- The lower half of a spring-driven toggle that snaps a breaker's contacts open and shut.
- Joins two hardened 6 mm pins, 18 mm apart. The pin at the datum end must be fixed in the link, as it turns in a moulded crossbar. The link must turn freely on the other, the knee pin.
- At the knee it runs between two upper links with 3.24 mm between them. The same two links pass a cradle 3.04 mm thick at their far end.
- Load: two springs of 200 N pull on the knee. With the toggle nearly straight, that can press up to 1.8 kN through this link.
- It moves through its stroke in about 10 ms. The pins are greased.
- 8,000 a year.

A flat link with two holes is work for a blanking die. Steel DC01 blanks cleanly, and the load allows it: 1.8 kN on a 6 mm pin through 3.04 mm of steel is 99 MPa of bearing pressure.

The thickness equals the cradle's, so the two upper links can run straight and parallel past both, with 0.1 mm free on each side here. The ends are round about the pins and 12.6 mm wide, which leaves 3.3 mm of steel round each hole.

The two holes look alike but differ. One is reamed to 5.98 mm, so its pin is pressed in and turns with the link. The other is 6.1 mm and runs on the knee pin. Reaming follows blanking because a punched hole is torn over part of its depth and would give the pin less bearing. Zinc plating keeps off rust.

The part in FreeCAD (millimetres):

```python
"""Large lower link. It holds the pin that drives the crossbar, and turns on the knee pin."""

import FreeCAD as App
import Part
from FreeCAD import Vector

LOWER_LINK = 12
EYE = 4.2
PLAY = 0.1
TIGHT = 0.02

LARGE = dict(k=1.5, link=3.04, pin=6)


def cross_holes(points, diameter, length):
    """Holes along Y through (x, z)."""
    return [Part.makeCylinder(diameter / 2, length, Vector(x, -length / 2, z), Vector(0, 1, 0)) for x, z in points]


f = LARGE

length = LOWER_LINK * f["k"]
radius = EYE * f["k"]
y = -f["link"] / 2
profile = Part.Wire([
    Part.Arc(Vector(-radius, y, 0), Vector(0, y, -radius), Vector(radius, y, 0)).toShape(),
    Part.LineSegment(Vector(radius, y, 0), Vector(radius, y, length)).toShape(),
    Part.Arc(Vector(radius, y, length), Vector(0, y, length + radius), Vector(-radius, y, length)).toShape(),
    Part.LineSegment(Vector(-radius, y, length), Vector(-radius, y, 0)).toShape(),
])
link = Part.Face(profile).extrude(Vector(0, f["link"], 0))
link = link.cut(cross_holes([(0, 0)], f["pin"] - TIGHT, f["link"]))
link = link.cut(cross_holes([(0, length)], f["pin"] + PLAY, f["link"]))

result = link
Part.show(result)
```
